- Shelf under a wafer dryer's bowl and plumbing, and bottom of its leak basin.
- Datum: x from the centre, y from the cabinet's front.
- Slides in from the front onto two steel rails, y 162 to 212 and 582 to 632. Uprights begin at y 162, with inner faces 375 apart. Ahead of them the side panels, which are screwed on after the tray is in, are 425 apart.
- Ends: front panel at y 12, rear cover at y 632.
- Four rubber mounts, 30 across, at x ±100, y 203 and 591. Their M8 bolts come from below and may shift 2.5 each way; up to 1,700 N each.
- PP basin walls, 12 high, stand watertight at x ±145, y 176 and 623. A leak of 7.6 l/min leaves at x −72, y 535 through a spout of 26 bore.
- An earth strap with M4 eyelet passes at x 155, y 560.
- 200 a year.

Watertight PP walls call for a PP tray, since hot-gas welding needs the same plastic on both sides. It is routed from 6 mm sheet.

The outline is a T. The front is 425 mm wide, and behind it the plate narrows to 374 mm, which leaves 0.5 mm to each upright. The shoulders stop 3.5 mm short of the uprights, so the cutter's 3.5 mm corner radius touches nothing. The rear edge ends 1 mm before the cover.

The mounts stand over the rails, so the sheet is squeezed rather than bent: 1,700 N on the 470 mm² that lie over the rail is 3.6 MPa. The bolt holes are 13 mm for the 2.5 mm of shift, and even then the mount covers the hole's edge by 6 mm.

The outlet is 26 mm like the spout. Over its rim 7.6 l/min stands about 9 mm deep, below the 12 mm walls. The 12 mm strap hole lies just outside the basin.

CAD program (OpenSCAD, mm):

```openscad
// Tray. Here y runs from its front edge, which lies at y 12 in the cabinet.

$fn = 96;

FRAME_X = 212.5;
POST_Y0 = 162;
POST_Y1 = 632;
RAIL_SLEEVE = [20, 3.5];
WALL = 12;
THIN = 6;
SPOUT_AT = [-72, 535];
SPOUT_BORE = 26;
LEDGE_W = 25.5;
ROUTER_R = 3.5;  // inside corners of routed plates
MOUNT_X = 100;
MOUNT_YS = [203, 591];
STRAP_HOLE = [155, 560, 12];
SIDES = [-1, 1];

SHROUD_X = FRAME_X - LEDGE_W;
SLEEVE_BORE = RAIL_SLEEVE[0] - 2 * RAIL_SLEEVE[1];
MOUNTS = [for (y = MOUNT_YS, s = SIDES) [s * MOUNT_X, y]];

eps = 0.01;

// Holes of diameter d through the plate, at cabinet positions.
module drill(seats, d) {
    for (at = seats)
        translate([at[0], at[1] - WALL, -eps])
            cylinder(d = d, h = THIN + 2 * eps);
}

// A plate of the cabinet's inner width that narrows to pass between the uprights.
module tee_plate(wide_to, length) {
    offset(r = -ROUTER_R) offset(delta = ROUTER_R)
        polygon([
            [-FRAME_X, 0],
            [FRAME_X, 0],
            [FRAME_X, wide_to],
            [SHROUD_X, wide_to],
            [SHROUD_X, length],
            [-SHROUD_X, length],
            [-SHROUD_X, wide_to],
            [-FRAME_X, wide_to]
        ]);
}

difference() {
    linear_extrude(THIN)
        tee_plate(POST_Y0 - WALL - ROUTER_R, POST_Y1 - WALL - 1);
    drill(MOUNTS, SLEEVE_BORE);
    drill([SPOUT_AT], SPOUT_BORE);
    drill([STRAP_HOLE], STRAP_HOLE[2]);
}
```
